On a plastic granulator, a hand pump for the tilting hopper and the screen bin hangs on the front face of a steel leg 145 mm wide, and this part is the seat between the two. Measured from the leg's inner edge and down from the pump's top edge, the pump's flange is 184 x 160 x 6 mm with its middle at 98 mm, and its four holes for M8 x 16 screws with 2.5 mm lock washers lie 83 mm to either side of that middle, 15 and 90 mm down. The lever is worked up and down with an estimated 300 N, 560 mm in front of the seat, indoors in dust and some oil; 40 are needed a year.

The pump's outer screws lie at 98 + 83 = 181 mm, which is 36 mm past the edge of the leg, so the leg alone cannot hold it. A flat plate of S235, laser-cut, tapped and welded to the leg, bridges the difference. It has the flange's outline, 184 x 160 mm, and so starts 6 mm from the leg's inner edge, which leaves room for a weld there.

The lever gives 300 x 0.56 = 168 N·m. Pulled upward, it tips the flange about its top edge, and the two lower screws take 168 / 0.09 / 2 = 930 N each.

The screws reach 16 - 2.5 - 6 = 7.5 mm into the plate. At 12 mm thick it leaves 4.5 mm behind their tips, so the inner pair, which has the leg right behind it, tightens without touching the leg. The plate is painted, with the M8 threads masked.

CAD program (CadQuery, mm):

```python
"""Pump plate.

The origin lies amid its top edge, 98 mm from the leg's inner edge, on the face that meets the leg.
x runs away from that inner edge, y up and z toward the pump.
"""

import cadquery as cq


def grid(xs, ys):
    return [(x, y) for x in xs for y in ys]


PUMP_PLATE = (184, 160, 12)
PUMP_SCREWS = grid((-83, 83), (-15, -90))

wide, high, thick = PUMP_PLATE

# A flat plate on z = 0
result = (
    cq.Workplane("XY")
    .center(0, -high / 2)
    .rect(wide, high)
    .extrude(thick)
    .edges("|Z")
    .fillet(3)
)

screw_holes = cq.Workplane("XY").pushPoints(PUMP_SCREWS).circle(8 / 2).extrude(thick)
result = result.cut(screw_holes)
```
